- This part closes the end of a track carriage and holds the end frame of the bellows that cover the track.
- Datum: the middle of the carriage's top face, at its end. The carriage is 650 mm wide and 25 mm thick.
- The carriage's end has three M5 threads, 12 mm deep, at x = −250, 0 and 250, 12.5 mm below the datum.
- The bellows' frame is 650 mm wide. Its top band is 22 mm high and ends 31 mm above the datum. It is held by self-adhesive hook-and-loop tape and peeled off for service.
- A buffer with a 25 mm button stands out of the carriage's end, 45 mm below the datum, and must move freely. It is at x = −170 at one end of the carriage and at x = 170 at the other.
- Load: the pull of the folds. In an overrun, a rubber pad can press the part flat against the carriage's end. Chips and some oil.
- Needed: 120 a year, two on each carriage.

The tape needs a flat face behind the whole top band, so the plate is as wide as the frame, 650 mm, and rises 31 mm above the carriage. Below, it ends flush with the carriage's underside. That makes it 56 mm high and leaves 7.5 mm to the buffer's button.

The folds pull lightly, and a pad that presses the part flat against the carriage doesn't bend it. So 3 mm sheet in DC01 is enough, laser-cut with no folds. A folded edge would stand in the way of the frame or of the carriage. Three 5.5 mm holes take the M5 screws. They sit 12.5 mm below the carriage's top, so the screw heads lie under the band and the tape runs past them without a gap. The corners are rounded 2 mm, because hands pull the bellows off there. That rounding alone leaves square laser-cut edges all round, which can cut those hands. So the whole outline is also broken by 0.3 mm on both faces, ahead of the coating. The tape keeps 21.7 mm of flat face behind the 22 mm band. Powder coating keeps rust away and gives the tape a clean surface to stick to.

The model, in FreeCAD:

```python
"""Bellows plate."""

import FreeCAD as App
import Part
from FreeCAD import Vector

CLEARANCE = {3: 3.4, 4: 4.5, 5: 5.5, 6: 6.6, 8: 9, 10: 11, 12: 13.5, 16: 17.5}
EDGE_BREAK = 0.3  # of the laser-cut outline, where hands peel off the bellows
SEAT = 237
BELLOWS = dict(half=325, top=268)
CARRIAGE = dict(thick=25)
END_PLATE_BOLTS = [(x, -CARRIAGE["thick"] / 2) for x in (-250, 0, 250)]
BELLOWS_PLATE = dict(half=BELLOWS["half"], z=(-CARRIAGE["thick"], BELLOWS["top"] - SEAT), sheet=3)

half, sheet = BELLOWS_PLATE["half"], BELLOWS_PLATE["sheet"]
bottom, top = BELLOWS_PLATE["z"]


def across_sheet(edge):
    """Whether the edge runs from one face of the sheet to the other."""
    return abs(edge.CenterOfMass.y - sheet / 2) < 0.01


plate = Part.makeBox(2 * half, sheet, top - bottom, Vector(-half, 0, bottom))
plate = plate.makeFillet(2, [e for e in plate.Edges if across_sheet(e)])
plate = plate.makeChamfer(EDGE_BREAK, [e for e in plate.Edges if not across_sheet(e)])  # both faces, all round

drills = [
    Part.makeCylinder(CLEARANCE[5] / 2, sheet + 2, Vector(x, -1, z), Vector(0, 1, 0))
    for x, z in END_PLATE_BOLTS
]
plate = plate.cut(drills)

result = plate
Part.show(result)
```
